- Lifts a quarter of a 450 g quadcopter; turns anticlockwise seen from above.
- Sits on a flat seat 9.4 mm across and is centred by a 4.95 mm spigot, 2.5 mm high.
- A stretched rubber ring with a 2.2 mm cord crosses the top of the hub and holds it down with 21 N. Its length suits a hub 6 mm high and 11 mm across.
- The next rotor's axis is 160 mm away and carries a propeller of the same size. The two must never touch.
- At full throttle: 12,600 rpm, 0.03 N m, 2.7 N of thrust.
- Blades will hit grass at times.
- 6,000 a year of this hand.

Twisted blades in these numbers call for injection moulding. Nylon with 30% glass fibre is stiff enough to hold the blade's angle and tough enough for grass.

The diameter is 152 mm, which leaves 8 mm between neighbouring tips. Blade angle falls from 21° at 32 mm radius to 9° at the tip, for a pitch of about 76 mm. Thickness falls steadily from 2.6 mm at the root to 1 mm, so the blade is strongest where it is loaded most and the melt never has to pass a thin place to fill a thick one. Edges are 0.7 mm blunt.

The hub tapers 1.5° both ways from the blades, where the mould parts. Its top edge has a 1.5 mm radius for the rubber ring to bend over. The gate is in the middle of the bore, so both blades fill alike. The bore is then reamed to 5 mm, and the blades are balanced on it.

The model, in CadQuery:

```python
"""Right propeller. Gated in the middle of its bore, so that both blades fill alike. The bore is then reamed, and the blades are balanced on it."""

import math
import cadquery as cq

PROP_D, PROP_HUB_D, PROP_HUB_H, PROP_HUB_R, PROP_BORE = 152, 11, 6, 1.5, 5
PROP_DRAFT = 1.5
BLADE_Z, BLADE_EDGE = 2.5, 0.7
BLADE = ((3.5, 7, 2.6, 0), (9, 7.4, 2.5, 10), (16, 10, 2.2, 22), (24, 13, 1.9, 24), (32, 14.6, 1.7, 21), (42, 14.6, 1.5, 16),
         (52, 13.2, 1.4, 13), (61, 11, 1.3, 11), (68, 8.6, 1.2, 10), (73, 5.8, 1.1, 9.5), (PROP_D / 2, 2.6, 1, 9))


def blade_section(r, width, thickness, angle):
    """A flat-bottomed aerofoil with blunt edges; the leading edge is at +y."""
    slope = math.tan(math.radians(angle))
    crown = thickness - BLADE_EDGE
    at = lambda share, lift: (share * width, BLADE_Z + share * width * slope + lift)
    return (
        cq.Workplane("YZ", origin=(r, 0, 0))
        .spline([at(share, BLADE_EDGE / 2 + crown * lift) for share, lift in ((-0.5, 0), (-0.2, 0.62), (0.15, 1), (0.38, 0.68), (0.5, 0))])
        .lineTo(*at(0.5, -BLADE_EDGE / 2))
        .lineTo(*at(-0.5, -BLADE_EDGE / 2))
        .close()
        .val()
    )


r, band, lean = PROP_HUB_D / 2, 0.6, math.tan(math.radians(PROP_DRAFT))
blade = cq.Workplane(obj=cq.Solid.makeLoft([blade_section(*row) for row in BLADE]))
hub = (
    cq.Workplane("XZ")
    .polyline([(PROP_BORE / 2, 0), (r - (BLADE_Z - band) * lean, 0), (r, BLADE_Z - band), (r, BLADE_Z + band),
               (r - (PROP_HUB_H - BLADE_Z - band) * lean, PROP_HUB_H), (PROP_BORE / 2, PROP_HUB_H)])
    .close()
    .revolve(360, (0, 0, 0), (0, 1, 0))
    .faces(">Z")
    .edges(cq.selectors.RadiusNthSelector(-1))
    .fillet(PROP_HUB_R)
)
propeller = hub.union(blade).union(blade.rotate((0, 0, 0), (0, 0, 1), 180))

result = propeller
```
